Please design a small spur gear that rides on a swinging arm and links a driving pinion to either of two other gears. All teeth are module 0.3, 20°.

Heights from the gear's seat on the arm:
- Driving pinion: 10 teeth, shift +0.35, from 2.4 mm up; axis 3.58 mm away, always in mesh
- Idler: 13 teeth, shift +0.15, from −0.1 to 1.9 mm; axis 3.98 mm away, in mesh going forward
- Wheel gear: 34 teeth, shift −0.35, from −0.1 to 1.6 mm; axis 6.99 mm away, in mesh in reverse
- A second wheel gear, on the first one's axis, has its teeth from 5.0 mm up and must never be touched, even with 0.45 mm of end play
- Each wheel gear has a collar, 8.6 mm across, on the side toward the other: from 1.6 to 2.5 mm and from 4.1 to 5.0 mm up

The gear turns on a 1 mm steel pin, and a light spring presses it on its seat. Tooth force is 2.5 N at most, when a child drags the toy. It runs in grease. 100,000 pieces a year.

The pinion and the two other gears lie at different heights, so one long gear has to bridge them. I make it 4.2 mm wide. It shares 1.8 mm with the pinion and ends 0.8 mm short of the second wheel gear's teeth, which is more than the end play. In reverse it runs beside both collars, with 6.99 − 4.3 − 2.31 = 0.38 mm between.

The axes settle the teeth. With the pinion's 10 teeth, 13 more give 0.3 × 23/2 = 3.45 mm, and a shift of +0.15, with the pinion's +0.35, opens that to the 3.58 mm asked. The same shift also suits the idler and the wheel gear. The gear is 4.6 mm across the tips.

I mould it in acetal, which runs well on a steel pin and against gears of its own kind in grease. The bore is 1.05 mm with a small lead-in at each end and leaves about 1.1 mm of wall under the teeth. Both faces are plain, so the spring and the seat rub evenly, and that friction is what drags the arm round.

CAD program (build123d, mm):

```python
"""Swing gear. Its seat on the arm is at z = -3.3, and heights count upward from there."""

import math
from collections import namedtuple
from build123d import *

GEAR_PLAY = 0.05
Teeth = namedtuple("Teeth", "count shift addendum thinned")
MODULE, DEDENDUM, PRESSURE = 0.3, 1.3, math.radians(20)
IDLER = Teeth(13, 0.15, 1.05, 0.04)
SWING_X = (-3.3, 0.9)
PIN_D = 1


def polar(centre, radius, angle):
    return centre[0] + radius * math.cos(math.radians(angle)), centre[1] + radius * math.sin(math.radians(angle))


def involute(angle):
    return math.tan(angle) - angle


def tip_radius(gear):
    return MODULE * (gear.count / 2 + gear.shift + gear.addendum)


def outline(points):
    """A polygon; a third number rounds that corner."""
    spots, corners = [Vector(*p[:2]) for p in points], []
    for k, (p, at) in enumerate(zip(points, spots)):
        back, on = ((spots[n % len(spots)] - at).normalized() for n in (k - 1, k + 1))
        r, angle = p[2] if len(p) > 2 else 0, math.radians(back.get_angle(on)) / 2
        run = r / math.tan(angle)
        corners.append([at + back * run, at + (back + on).normalized() * (r / math.sin(angle) - r), at + on * run] if r else [at])
    with BuildSketch() as sketch:
        with BuildLine():
            for this, after in zip(corners, corners[1:] + corners[:1]):
                if len(this) > 1:
                    ThreePointArc(*this)
                Line(this[-1], after[0])
        make_face()
    return sketch.face()


def pulled(face, way, draft):
    way = Vector(way)
    face = face if face.normal_at().dot(way) > 0 else -face
    return Solid.extrude_taper(face, way, draft) if draft else Solid.extrude(face, way)


def along_z(face, z0, z1, draft=0):
    return pulled(Plane.XY.offset(z0) * face, (0, 0, z1 - z0), draft)


def turned(points, axis=Axis.Z):
    """A revolve of (radius, height) points about an axis."""
    plane = Plane(axis.position, z_dir=axis.direction)
    return plane * Solid.revolve(Plane.XZ * outline(points), 360, Axis.Z)


def teeth(gear, z0, z1):
    """Involute teeth."""
    count, pitch = gear.count, MODULE * gear.count / 2
    base, tip, root = pitch * math.cos(PRESSURE), tip_radius(gear), pitch - MODULE * (DEDENDUM - gear.shift)

    def half_angle(r):
        thick = math.pi / 2 + 2 * gear.shift * math.tan(PRESSURE) - gear.thinned / MODULE
        return math.degrees(thick / count + involute(PRESSURE) - involute(math.acos(base / max(r, base))))

    start = base if base > root + 0.05 else root
    with BuildSketch() as sketch:
        with BuildLine():
            for k in range(count):
                middle = 360 * k / count
                for way in (-1, 1):
                    ThreePointArc(*(polar((0, 0), r, middle + way * half_angle(r)) for r in (start, (start + tip) / 2, tip)))
                    if start > root:
                        Line(*(polar((0, 0), r, middle + way * half_angle(r)) for r in (root, start)))
                Line(*(polar((0, 0), tip, middle + way * half_angle(tip)) for way in (-1, 1)))
                Line(polar((0, 0), root, middle + half_angle(root)), polar((0, 0), root, middle + 360 / count - half_angle(root)))
        make_face()
    return along_z(sketch.face(), z0, z1)


def running_bore(z0, z1):
    """For a gear's pin, with a lead-in at each end."""
    r, lead = (PIN_D + GEAR_PLAY) / 2, 0.2
    return turned([(0, z0), (r + lead, z0), (r, z0 + lead), (r, z1 - lead), (r + lead, z1), (0, z1)])


def running_gear(*steps):
    """Each step: its teeth and the z of its faces, from low to high."""
    with BuildPart() as wheel:
        for step in steps:
            add(teeth(*step))
        add(running_bore(steps[0][1], steps[-1][2]), mode=Mode.SUBTRACT)
    return wheel.part


result = running_gear((IDLER, *SWING_X))
```
